Users focus a pocket monocular by twisting this ring between finger and thumb, with up to 0.5 Nm. It is fixed to a sliding lens cell 11.95 mm across, which has a V groove round it. Take z = 0 at the groove, positive toward the eye. Three M1.6 x 2.5 cone-point screws go into the groove; their outer ends then lie 8.24 mm from the axis.

In front is a fixed tube with a 14.8 mm nose and a 16 mm body. As the ring moves, the nose's end lies between z -3.5 and -9.2, and the body's end is never nearer than z -10.5. The ring must always cover the nose's end.

A cover beside it allows a radius of 9.2 mm at z -10.2 and 11.3 mm from z -4.2. Behind, a rubber eyecup grips a 16.5 mm hub 4 mm long and a 17.3 mm lip 1 mm long. 50,000 a year.

Grip comes from 60 straight ribs, 0.4 mm high. They have one section along their length, so I saw the ring from ribbed 6063-T6 extrusion and turn away the ribs where they are not wanted. That avoids pressing a knurl into a thin skirt.

The skirt has a 15 mm bore and starts at z -10.2. It clears the tube's body by 0.3 mm at the inner end of travel and still covers 1 mm of nose at the outer end. Its step at z -3.2 clears the nose by 0.3 mm too. The skirt's outside is slimmer than the ribs, which suits the cover beside it.

Behind the ribs, the hub's 12 mm bore leaves 2.25 mm of wall for three tapped holes at 120 degrees. The screws end flush with the 16.5 mm hub, so the eyecup slides over them. A bevelled lip holds the cup on. The ring is polished.

The part in CadQuery (millimetres):

```python
"""Focus ring, from the end of its skirt: z = 0 here is z -10.2 in the brief, and the groove lies at z = 10.2."""

import math

import cadquery as cq

SCREW_D = 1.6
BREAK = 0.2
NOSE_L = 7
GUIDE_D = 12
SKIRT_D, SKIRT_L, RIB_ROOT_D, RIB_D, RIB_L, RIB_COUNT = 16.8, 3.2, 17.5, 18.3, 6, 60
SKIRT_BORE, HUB_D, HUB_L, BEAD_D, BEAD_L = 15, 16.5, 4, 17.3, 1
SET_SCREW_COUNT = 3
SET_SCREW_L = 2.5
SET_SCREW_UP = 1
HUB_AT = SKIRT_L + RIB_L
RING_L = HUB_AT + HUB_L + BEAD_L


def turned(outline):
    """A round piece from its (diameter, z) corners."""
    return cq.Workplane("XZ").polyline([(d / 2, z) for d, z in outline]).close().revolve(360, (0, 0, 0), (0, 1, 0))


RIBS = [
    ((RIB_D, RIB_ROOT_D)[k % 2] / 2 * math.cos(math.pi * k / RIB_COUNT),
     (RIB_D, RIB_ROOT_D)[k % 2] / 2 * math.sin(math.pi * k / RIB_COUNT))
    for k in range(2 * RIB_COUNT)
]
SKIRT = [(SKIRT_D - 4 * BREAK, 0), (SKIRT_D, 2 * BREAK), (RIB_ROOT_D - BREAK, SKIRT_L), (RIB_D + BREAK, SKIRT_L + 3 * BREAK)]  # and the bevel of the ribs' ends

bead = HUB_AT + HUB_L
ring = (
    cq.Workplane("XY")
    .polyline(RIBS)
    .close()
    .extrude(RING_L)
    .intersect(turned([(GUIDE_D, NOSE_L), (SKIRT_BORE, NOSE_L), (SKIRT_BORE, 0), *SKIRT, (RIB_D + BREAK, HUB_AT), (HUB_D, HUB_AT), (HUB_D, bead),
                       (BEAD_D, bead), (BEAD_D, RING_L - 2 * BREAK), (HUB_D, RING_L), (GUIDE_D, RING_L)]))
)

set_screw = (
    cq.Workplane("YZ", origin=(HUB_D / 2, 0, HUB_AT + SET_SCREW_UP))
    .circle(SCREW_D / 2)
    .extrude(-SET_SCREW_L)
)
for k in range(SET_SCREW_COUNT):
    ring = ring.cut(set_screw.rotate((0, 0, 0), (0, 0, 1), 360 * k / SET_SCREW_COUNT))

result = ring
```
